- Skeleton of a robot finger's first segment. Datum: knuckle axis; y toward the palm, z toward the tip, x across. Sizes in mm.
- Knuckle: 2.98 pivot in two bronze bushes, 4.5 across, 3.3 long, flanges 0.45; fork ears at x = ±5.55. The fork's stop ledge is at y −14, z −9.3, to be met 1° past straight.
- Actuator eye, 3 wide, on a 2.5 pin at (−6.5, −6.5); 280 N at the drive's peak, and up to 380 N when the finger is forced, before the actuator's tail pin lets go.
- Next joint at (1, 46): a tongue 10 wide plus the same flanges, on a stub from each side, 3.5 across. Its toe, of radius 1.1 round (−1.1, 37.3), is to be stopped 1° past straight.
- A coupling bar, 3 thick, runs along the middle from (5.6, −4.2) to (−2.4, 40.3).
- Sensor board 11 × 20.6, its plugs underneath, centred at z 25.8 on the palm side under a bonded pad 16.4 wide.
- Two touch leads, 1.2 across, run from the board: one past the knuckle to the palm, one to the next segment. Each is held by a silicone grip, 2 high, squeezed into a 3.5 pocket: at x 5.3, z 11 from the back, and at x 0, z 36.4 from the palm side.
- Cover: 17.1 wide inside, M1.6 side screws at (−0.4, 6.8) and (−0.2, 41.6).
- Travel 90°; 900 a year.

Two joint axes and a crank pin have to stay true to each other, so one piece of 7075-T6 is milled and its seats are reamed.

At the knuckle it is a tongue 10 mm wide. With the flanges this leaves 0.1 mm a side between the ears. The crank's two cheeks are 2.2 mm thick, and the drive's peak bears on them with 280 / (2 × 2.2 × 2.5) = 25 MPa, a forced finger with 380 / (2 × 2.2 × 2.5) = 35 MPa. A rounded heel beside the crank lands on the fork's ledge.

Beyond the tongue the frame widens to 17 mm, which fits the cover and backs the pad. A channel 11.1 mm wide, open to the back, leaves walls of 2.95 mm and room for the bar and the plugs. Its floor is 2 mm thick, or 0.8 mm where the sensor board is sunk into it, and has a window for the plugs. The walls run on as ears for the next joint. A thicker land crosses the channel just before them.

The part in CadQuery (millimetres):

```python
"""Base frame. The base segment's frame: a tongue with the crank and the heel at the knuckle, a channel, a land, and ears for the middle joint"""

import math
import cadquery as cq

PIN = 2.5
PLAY, PUSH = 0.03, 0.01                         # every pin runs with so much play, and a clipped pin is ground so much under its size; its ears are reamed so much over it
PIN_EAR = PIN - PLAY + PUSH
LEAD_IN = 0.3
JOINT_PLAY = 0.1                                # at each side of a joint, beside its bush's flange
FLANGE_T = 0.45
FINGER_BUSH_D = 4.5
SLOT = 3.2
LINK_HALF, RELIEF_R = 3.8, 3.1                  # half the width of a clevis, and the step round its pin's head and clip
TONGUE = 5                                      # half the width of a finger's inner joint members
GAP = TONGUE + FLANGE_T + JOINT_PLAY            # half the gap between the ears that take them
COVER_SCREW = 1.6
GRIP_POCKET = 3.5
GRIP_H = 2
GROOVE = 1.7
FINGER_RANGE = 90
MID_JOINT = (1, 46)
CRANK = (-6.5, -6.5)
BAR_ANCHOR = (5.6, -4.2)
EAR_R = 3.1
HUB_R = 4.2
CRANK_R = 2.6
HEEL = (-14, CRANK[1] - CRANK_R + 1, 1)         # the base frame's heel lands on the end of the fork's floor
FRAME_HALF, FRAME_FACE, FRAME_FLOOR, FRAME_BACK = 8.5, 4, 2, -3.4
WALLS_FROM, CHANNEL_FROM, TONGUE_END = 5.2, 13.6, 15
LAND_FROM, LAND_END, LAND_Y = 34, 39, 0.15      # a land across the channel holds the tip's lead, and stops the tip's toe
KNUCKLE_GRIP, KNUCKLE_GRIP_SLANT = (5.3, -2, 11), 18        # the floor of its pocket; the lead slants out to its lane beside the fork
LAND_GRIP = (0, 0.8, 36.4)
STUB_D = 3.5
BRIDGE_Y, BRIDGE_FROM = -4.6, 1
BASE_SCREWS = [(-0.4, 6.8), (-0.2, 41.6)]
BASE_PAD_Z = 25.8
SENSOR = (11, 20.6)
SENSOR_CORNER = 4
SENSOR_SUNK = 1.2
WINDOW_W, SENSOR_WINDOW = 8.4, (-7, 8.2)        # the opening for the plugs: across, and from and to along the board


def belt(*circles):
    """The outline, in (y, z), of a belt led anticlockwise round circles (u, v, r). A negative r is a hollow, 0 a corner."""
    spans = []
    for (u0, v0, r0), (u1, v1, r1) in zip(circles, circles[1:] + circles[:1]):
        heading = math.atan2(v1 - v0, u1 - u0) - math.asin((r1 - r0) / math.hypot(u1 - u0, v1 - v0))
        left = (-math.sin(heading), math.cos(heading))
        spans.append(((u0 - left[0] * r0, v0 - left[1] * r0), (u1 - left[0] * r1, v1 - left[1] * r1)))
    outline = cq.Workplane("YZ").moveTo(*spans[0][0])
    for (_, b), (c, _) in zip(spans, spans[1:] + spans[:1]):
        outline = outline.lineTo(*b)
        if math.dist(b, c) > 1e-6:
            outline = outline.tangentArcPoint(c, relative=False)
    return outline.close()


def at_y(y, z=0):
    """The (x, z) plane at that y. It faces the back of the hand."""
    return cq.Workplane("XZ", origin=(0, y, z))


def seat(at, d, half):
    """A reamed hole along x through (y, z), with a lead-in at both ends."""
    r = d / 2
    profile = [
        (-half - 1, 0), (-half - 1, r), (-half, r), (-half, r + LEAD_IN), (-half + LEAD_IN, r),
        (half - LEAD_IN, r), (half, r + LEAD_IN), (half, r), (half + 1, r), (half + 1, 0),
    ]
    return cq.Workplane("XY", origin=(0, *at)).polyline(profile).close().revolve(360, (0, 0, 0), (1, 0, 0))


def grip_seat(floor, before, after, deep=8):
    """A lead grip's pocket on that floor, and the lead's groove so far before and after it along the floor's x."""
    groove = cq.Workplane(floor).center((after - before) / 2, 0).rect(before + after, GROOVE).extrude(deep)
    return cq.Workplane(floor).circle(GRIP_POCKET / 2).extrude(deep).union(groove)


def turned(point, degrees):
    c, s = math.cos(math.radians(degrees)), math.sin(math.radians(degrees))
    return point[0] * c - point[1] * s, point[0] * s + point[1] * c


BASE_FACE = cq.Plane((0, FRAME_FACE, BASE_PAD_Z), xDir=(-1, 0, 0), normal=(0, 1, 0))
SLANT = math.radians(KNUCKLE_GRIP_SLANT)
KNUCKLE_SEAT = cq.Plane(KNUCKLE_GRIP, xDir=(-math.sin(SLANT), 0, math.cos(SLANT)), normal=(0, -1, 0))
LAND_SEAT = cq.Plane(LAND_GRIP, xDir=(0, 0, 1), normal=(0, 1, 0))


def sensor_seat(face, deep, window=SENSOR_WINDOW):
    """The pocket that locates a sensor board, and the window for its plugs."""
    pocket = (
        cq.Workplane(face)
        .rect(SENSOR[0] + 0.2, SENSOR[1] + 0.2)
        .extrude(-SENSOR_SUNK)
        .edges("|Y").fillet(SENSOR_CORNER + 0.1)
    )
    opening = (
        cq.Workplane(face)
        .center(0, sum(window) / 2)
        .rect(WINDOW_W, window[1] - window[0])
        .extrude(-deep)
        .edges("|Y").fillet(1.6)
    )
    return pocket.union(opening)


lobe, back = turned(BAR_ANCHOR, FINGER_RANGE), KNUCKLE_GRIP[1] - GRIP_H
tongue = belt((0, 0, HUB_R), (lobe[0] + 0.4, lobe[1] + 0.45, -2.1), (FRAME_FACE - 1.5, 9, 1.5), (FRAME_FACE, TONGUE_END, 0), (FRAME_BACK, TONGUE_END, 0), (-5.2, 6.5, 2.6), HEEL, (*CRANK, CRANK_R))
walls = belt((FRAME_FACE - 1, 10.2, 1), (FRAME_FACE, LAND_END, 0), (*MID_JOINT, EAR_R), (FRAME_BACK + 4, 40, 4), (back + 1, 9.8, 1), (back - 0.1, 6.7, -2.1), (BASE_SCREWS[0][0], WALLS_FROM + 1.5, 1.5))
frame = tongue.extrude(TONGUE, both=True).union(walls.extrude(FRAME_HALF, both=True))

for y, start, end in ((FRAME_FLOOR, CHANNEL_FROM, LAND_FROM), (LAND_Y, CHANNEL_FROM, 60), (FRAME_FACE + 1, LAND_END, 60)):
    frame = frame.cut(at_y(y, (start + end) / 2).rect(2 * GAP, end - start).extrude(20).edges("|Y").fillet(1.6))

frame = (
    frame
    .cut(grip_seat(KNUCKLE_SEAT, 8, 5))
    .cut(grip_seat(LAND_SEAT, 4, 4))
    .cut(at_y(BRIDGE_Y).rect(SLOT, 2 * BASE_PAD_Z).extrude(-20))
    .cut(at_y(BRIDGE_Y, BRIDGE_FROM - 10).slot2D(20, SLOT, 90).extrude(20))
    .cut(sensor_seat(BASE_FACE, FRAME_FACE - FRAME_FLOOR))
)

# steps the crank in on both sides, round the head and the clip of its pin
for side in (1, -1):
    frame = frame.cut(cq.Workplane("YZ", origin=(side * LINK_HALF, *CRANK)).circle(RELIEF_R).extrude(side * 15))

frame = (
    frame
    .cut(seat((0, 0), FINGER_BUSH_D, TONGUE))
    .cut(seat(CRANK, PIN_EAR, LINK_HALF))
    .cut(seat(MID_JOINT, STUB_D, FRAME_HALF))
    .cut(cq.Workplane("YZ").pushPoints(BASE_SCREWS).circle(COVER_SCREW / 2).extrude(FRAME_HALF, both=True))
)

result = frame
```
